A flat frame inside the top of a drone's pod carries a removable hatch and, behind it, a small cover. Distances in mm run aft from the hatch's front edge; widths are from the centreline.

- Inside of the pod's skin in the frame's plane, half-width: about 110 at −9, 83 at 93, 59 at 193, 35 at 293.
- Bulkheads carry the frame at 94 and 233. A firewall stands at 325.
- Hatch and cover meet at 201; the cover ends at 283.
- M3 screws come down at 19 (±70), 185 (±46) and 267 (0), each drawn to about 500 N. Their nuts belong to the frame.
- A circuit board 104 wide, lying from 15 to 67, must lift straight out.
- Hatch and cover are curved like the pod: their sides come down to the frame's edge, but in the middle of their joint they arch about 13 above it. Bushes 12 across, bonded in them, stand on the frame at the screws.
- Rain gets in at the joints. A foam strip 3.5 wide and 2.5 high, stuck round each opening, keeps it on the frame, which slopes down aft by 1 in 25 and sheds it at the rear end.
- Damp air; 200 a year.

The frame has to hold nuts, carry two covers, catch the rain from their joints and still leave the largest possible hole. I cut it from 3 mm plywood by laser, since the outline is a free curve and needs no tool, and varnish it against damp. The edge follows the skin with 0.5 mm clearance. Along both sides this gap must be filled with thickened epoxy, flush with the frame's top, once the frame is in; left open, it would let the rain from the side joints run down into the pod.

A ledge about 13 mm wide along the sides carries the foam strip and leaves a gutter of about 9.5 mm outside it. A 14 mm bar crosses under the joint at 201. The covers don't rest on it, since they arch about 13 mm above; they stand on their bushes. The bar catches the rain that drips through the joint, in the 7 mm between its two strips. The screws at 185 would fall almost on the opening's edge, so ears reach in there to 35 mm from the centreline.

At the front the opening runs forward between the two screws, 108 mm wide and up to 11 mm from the hatch's edge. Without that the board would catch. Five 4.2 mm holes take the barrels of M3 tee nuts, whose flanges pull from below.

CAD program (OpenSCAD, mm):

```openscad
// Rear hatch frame, flat about z = 0 with its top toward +z. x runs forward, and the hatch's front edge is at x = -57.

$fn = 96;
eps = 0.01;

SIDES = [1, -1];  // port, starboard
// y, leading edge, trailing edge, then the upper mould's top, crest, nose and tail
BODY = [
    [0, 692, -500, 86, 210, 0.62, 0.40],
    [18, 683, -494, 86, 208, 0.62, 0.40],
    [45, 660, -440, 85, 200, 0.62, 0.44],
    [72, 630, -368, 82, 180, 0.62, 0.54],
    [100, 582, -312, 77, 145, 0.62, 0.66],
    [130, 504, -276, 66, 110, 0.64, 0.78],
    [160, 390, -254, 53, 74, 0.64, 0.90],
    [195, 285, -239, 45, 46, 0.60, 1.00],
    [245, 216, -229, 41, 26, 0.54, 1.12],
    [320, 163, -223, 38, 12, 0.50, 1.22],
    [420, 133, -224, 37, 4, 0.50, 1.28],
    [560, 111, -231, 36, -2, 0.50, 1.30],
    [720, 90, -235, 34, -18, 0.50, 1.30],
    [950, 57, -241, 31, -42, 0.50, 1.30],
    [1170, 19, -246, 27, -69, 0.50, 1.30],
    [1350, -21, -250, 23, -97, 0.50, 1.30],
    [1500, -72, -254, 17, -132, 0.50, 1.30],
    [1585, -128, -256, 11, -170, 0.50, 1.30],
    [1628, -184, -258, 5, -208, 0.50, 1.30],
    [1646, -236, -259, 1, -244, 0.50, 1.30]
];
WING = concat(
    [for (i = [len(BODY) - 1 : -1 : 1]) [for (j = [0 : 6]) j == 0 ? -BODY[i][0] : BODY[i][j]]],
    BODY
);
NOSE_FULL = 2.3;  // fullness ahead of the crest
TAIL_FULL = 1.9;  // and behind it
SINK = 0.5;
BLUNT = 0.3;
FILLET = 0.5;
COWL_X = -398;
HATCH_Z = 65;
HATCH_TILT = atan(0.04);
HATCH_SCREWS = [[-76, 70], [-76, -70], [-242, 46], [-242, -46], [-324, 0]];
HATCH_OPENING = [-312, -90];
HATCH_LEDGE = 13;
COWL_SEAM_X = -258;  // parts the rear hatch from the small cover over the cruise controller
CROSSBAR_W = 14;  // the rear frame's bar under that seam
HATCH_EAR = 22;  // its ears
REAR_REACH = [-68, 54];  // x and half width of its opening between the front screws
PLY = 3;
TEE_NUT_D = 4.2;  // barrel
SPLINE_STEPS = 16;

ends = [-352, -48];

// Cubic from a to b over a length h, with slopes p and q at its ends; t runs from 0 to 1.
function cubic(t, h, a, b, p, q) =
    (1 + 2 * t) * pow(1 - t, 2) * a + t * pow(1 - t, 2) * h * p
    + t * t * (3 - 2 * t) * b + t * t * (t - 1) * h * q;

function rate(i) = (WING[i + 1] - WING[i]) / (WING[i + 1][0] - WING[i][0]);

SLOPES = [for (i = [0 : len(WING) - 1])
    i == 0 || i == len(WING) - 1
        ? rate(min(i, len(WING) - 2))
        : let (p = rate(i - 1), q = rate(i))
            [for (j = [0 : 6]) p[j] * q[j] > 0 ? 2 * p[j] * q[j] / (p[j] + q[j]) : 0]
];

// The row at `at`, on curves through the given rows that never overshoot them.
function station(at) =
    let (
        below = len([for (row = WING) if (row[0] <= at) 1]),
        k = min(max(below - 1, 0), len(WING) - 2),
        h = WING[k + 1][0] - WING[k][0]
    )
    cubic((at - WING[k][0]) / h, h, WING[k], WING[k + 1], SLOPES[k], SLOPES[k + 1]);

// How far the upper mould stands from the parting.
function height(x, y) =
    let (row = station(y), le = row[1], te = row[2], top = row[3], crest = row[4], nose = row[5], tail = row[6])
    x > crest
        ? (top + SINK) * pow(max(1 - pow((x - crest) / (le - crest), NOSE_FULL), 0), nose) - SINK
        : (top - BLUNT) * pow(max(1 - pow((crest - x) / (crest - te), TAIL_FULL), 0), tail) + BLUNT;

// The same for a surface that lies `off` outside the mould.
function level(x, y, off) =
    let (
        dx = height(x + 0.5, y) - height(x - 0.5, y),
        dy = height(x, y + 0.5) - height(x, y - 0.5)
    )
    height(x, y) + off * norm([1, dx, dy]);

// Whether a point of the hatch's plane lies under the mould's surface.
function inside(p) =
    level(p[0] * cos(HATCH_TILT), p[1], -FILLET) > HATCH_Z + p[0] * sin(HATCH_TILT);

// Where between a (inside) and b the plane leaves the mould.
function edge_of(a, b, n = 30) =
    n == 0 ? a
    : let (mid = (a + b) / 2)
        inside(mid) ? edge_of(mid, b, n - 1) : edge_of(a, mid, n - 1);

// Velocity at the first of four points, on the cubic through them.
function end_tangent(a, b, c, d) =
    let (
        t1 = norm(b - a), t2 = t1 + norm(c - b), t3 = t2 + norm(d - c),
        ab = (b - a) / t1, bc = (c - b) / (t2 - t1), cd = (d - c) / (t3 - t2),
        abc = (bc - ab) / t2, bcd = (cd - bc) / (t3 - t1)
    )
    ab - t1 * abc + t1 * t2 * (bcd - abc) / t3;

// Relaxes the velocities m until the curvature runs on through every inner point.
function tangents(p, h, m, n = 50) =
    n == 0 ? m
    : tangents(p, h, [for (i = [0 : len(p) - 1])
        i == 0 || i == len(p) - 1 ? m[i]
        : (3 * (h[i] / h[i - 1] * (p[i] - p[i - 1]) + h[i - 1] / h[i] * (p[i + 1] - p[i]))
            - h[i] * m[i - 1] - h[i - 1] * m[i + 1]) / (2 * (h[i - 1] + h[i]))
    ], n - 1);

// Smooth curve through the points p.
function spline(p) =
    let (
        e = len(p) - 1,
        h = [for (i = [0 : e - 1]) norm(p[i + 1] - p[i])],
        first = end_tangent(p[0], p[1], p[2], p[3]),
        last = -end_tangent(p[e], p[e - 1], p[e - 2], p[e - 3]),
        m = tangents(p, h, [for (i = [0 : e]) i == 0 ? first : i == e ? last : [0, 0]])
    )
    concat(
        [for (i = [0 : e - 1], j = [0 : SPLINE_STEPS - 1])
            cubic(j / SPLINE_STEPS, h[i], p[i], p[i + 1], m[i], m[i + 1])],
        [p[e]]
    );

// In the hatch's plane: the line where the mould's surface meets that plane, moved out by `grow`.
function hatch_line(root, grow) =
    let (
        tip = edge_of([root - 200, 0], [COWL_X - 40, 0])[0],
        xs = [for (k = [0 : 17]) root + (tip - root) * sin(90 * k / 18)],
        half = [for (x = xs) edge_of([x, 0], [x, 170])],
        line = concat(half, [[tip, 0]], [for (k = [17 : -1 : 0]) [half[k][0], -half[k][1]]])
    )
    [for (k = [0 : len(line) - 1])
        let (
            step = line[min(k + 1, len(line) - 1)] - line[max(k - 1, 0)],
            way = step / norm(step)
        )
        line[k] + [way[1], -way[0]] * grow];

module hatch_outline(ends, corner, grow = 0) {
    offset(r = corner) offset(delta = -corner)
        intersection() {
            polygon(spline(hatch_line(ends[1] + 10, grow)));
            window(ends, [-200, 200]);
        }
}

// A rectangle between two xs and two ys.
module window(xs, ys, radius = 0) {
    size = [abs(xs[1] - xs[0]), abs(ys[1] - ys[0])];
    translate([(xs[0] + xs[1]) / 2, (ys[0] + ys[1]) / 2])
        if (radius > 0)
            offset(r = radius) square(size - 2 * [radius, radius], center = true);
        else
            square(size, center = true);
}

module holes(d, places) {
    for (place = places)
        translate(place) circle(d = d);
}

module frame_openings() {
    difference() {
        union() {
            hatch_outline(HATCH_OPENING, 12, -HATCH_LEDGE);
            window([REAR_REACH[0] - 40, REAR_REACH[0]], [-REAR_REACH[1], REAR_REACH[1]], 3);
        }
        window([COWL_SEAM_X - CROSSBAR_W / 2, COWL_SEAM_X + CROSSBAR_W / 2], [-200, 200]);
        for (i = [0, 1]) {
            screw = HATCH_SCREWS[i + 2];
            window([COWL_SEAM_X - CROSSBAR_W / 2 + 1, screw[0] + HATCH_EAR / 2],
                   [screw[1] - SIDES[i] * HATCH_EAR / 2, SIDES[i] * 200], 5);
        }
    }
}

// Flat, about its middle plane.
difference() {
    linear_extrude(PLY, center = true)
        hatch_outline(ends, 6);
    linear_extrude(PLY + 2 * eps, center = true) {
        frame_openings();
        holes(TEE_NUT_D, HATCH_SCREWS);
    }
}
```
